- Catches an MPO plug in an optical module's port.
- Datum: flat back of the metal receptacle, x forwards, on the port's axis.
- Plug: ridges 9.54 wide, to be caught at x 9.1; its sleeve, 10.85–11.05 wide inside, then slides over the catches and locks them.
- Receptacle: 10.6 wide, with side windows 3.6 high open outward from 4.2 off the axis; a barrel 8.2×4.4 with 1 mm corners runs rearwards from its back.
- Housing: 11.8 wide behind the back as far as x −1.2, then narrowing at 45° a side; front end x 10.4.
- A dust cap 8.4 wide must pass between the catches.
- Cable pull 40 N.
- 0–70 °C; 100,000 a year.

The catches must spring at every plugging and carry 40 N, so I mould two claws and their yoke in one piece of glass-filled PBT. The yoke slips over the barrel and bears on the receptacle's back, so the pull does not rest on glue.

Each claw is 0.8 mm thick and 9.1 mm long. Riding over the ridge bends it 0.47 mm, about 0.7% strain, and the roots have 0.35 mm radii. At 20 N a claw the stress is about 65 MPa, bending included.

The catches stand 8.6 mm apart, which lets the cap through. The heads are stepped in to 10.7 mm overall, so the narrowest sleeve still passes over them. The yoke is 1.8 mm thick; its rear corners are bevelled by 0.7 mm because the housing narrows there.

The part in FreeCAD (millimetres):

```python
"""Port latch. MPO catches: two claws with round roots, on a yoke that bears on the receptacle's back.

The receptacle's back lies at x = -60.4 here, and forwards is -x.
"""

import math

import FreeCAD as App
import Part
from FreeCAD import Vector

FRONT = -70.8
DRAFT = 1
PLAY = 0.1
CATCH = -69.5
OPTICAL = CATCH + 8.3
BODY_REAR = OPTICAL + 0.8
BARREL_W = 8.2
BARREL_H = 4.4
BARREL_R = 1
CLAW_IN, CLAW_TIP, CLAW_T, CLAW_H, CLAW_R, CLAW_WINDOW = 4.9, 4.3, 0.8, 2.8, 0.35, 3.6
CLAW_HEAD = 1.05  # the heads are stepped in: the plug's sleeve, 10.85 to 11.05 inside, slides over them and locks them
YOKE_H, YOKE_T, YOKE_BEVEL = 6.8, 1.8, 0.7


def both_sides(half):
    """A closed outline from its half on the +y side."""
    points = [*[(x, -y) for x, y in half], *half[::-1]]
    return [*points, points[0]]


def round_roots(shape, y, z):
    """Fillet the edges at the yoke's front whose middles lie within y and z of the x axis."""
    roots = []
    for edge in shape.Edges:
        middle = edge.CenterOfMass
        if abs(middle.x - BODY_REAR) < 0.01 and abs(middle.y) < y and abs(middle.z) < z:
            roots.append(edge)
    return shape.makeFillet(CLAW_R, roots)


def port_section(x, w, h, radius):
    """A rounded rectangle about the x axis, drawn at x."""
    y, z = w / 2 - radius, h / 2 - radius
    arcs = []
    for i, (cy, cz) in enumerate([(y, z), (-y, z), (-y, -z), (y, -z)]):
        angles = [math.radians(90 * i + a) for a in (0, 45, 90)]
        arcs.append(Part.Arc(*[Vector(x, cy + radius * math.cos(a), cz + radius * math.sin(a)) for a in angles]))
    edges = []
    for i, arc in enumerate(arcs):
        edges.append(Part.LineSegment(arcs[i - 1].EndPoint, arc.StartPoint).toShape())
        edges.append(arc.toShape())
    return Part.Wire(edges)


out, head, back = CLAW_IN + CLAW_T, CLAW_TIP + CLAW_HEAD, BODY_REAR + YOKE_T

outline = both_sides([(BODY_REAR, CLAW_IN), (CATCH + 0.3, CLAW_IN), (CATCH, CLAW_TIP), (CATCH - 0.3, CLAW_TIP), (FRONT, CLAW_IN + 0.1), (FRONT, head),
                      (CATCH - 0.3, head), (CATCH, out - 0.05), (back - YOKE_BEVEL, out), (back, out - YOKE_BEVEL)])
plan = Part.Face(Part.makePolygon([Vector(x, y, -YOKE_H / 2) for x, y in outline])).extrude(Vector(0, 0, YOKE_H))
plan = round_roots(plan, out, 1)

outline = both_sides([(FRONT, CLAW_H / 2), (BODY_REAR, CLAW_H / 2), (BODY_REAR, YOKE_H / 2), (back, YOKE_H / 2)])
side = Part.Face(Part.makePolygon([Vector(x, -out, z) for x, z in outline])).extrude(Vector(0, 2 * out, 0))
side = round_roots(side, 1, CLAW_WINDOW / 2)

port = Part.Face(port_section(FRONT, 2 * out + PLAY, YOKE_H, 1.2)).extrude(Vector(back - FRONT, 0, 0))

length = YOKE_T + 1
grow = length * math.tan(math.radians(DRAFT))
barrel = Part.makeLoft([
    port_section(BODY_REAR, BARREL_W + PLAY, BARREL_H + PLAY, BARREL_R),
    port_section(BODY_REAR + length, BARREL_W + PLAY + 2 * grow, BARREL_H + PLAY + 2 * grow, BARREL_R + grow),
], True, True)

latch = plan.common(side).common(port).cut(barrel).removeSplitter()

result = latch
Part.show(result)
```
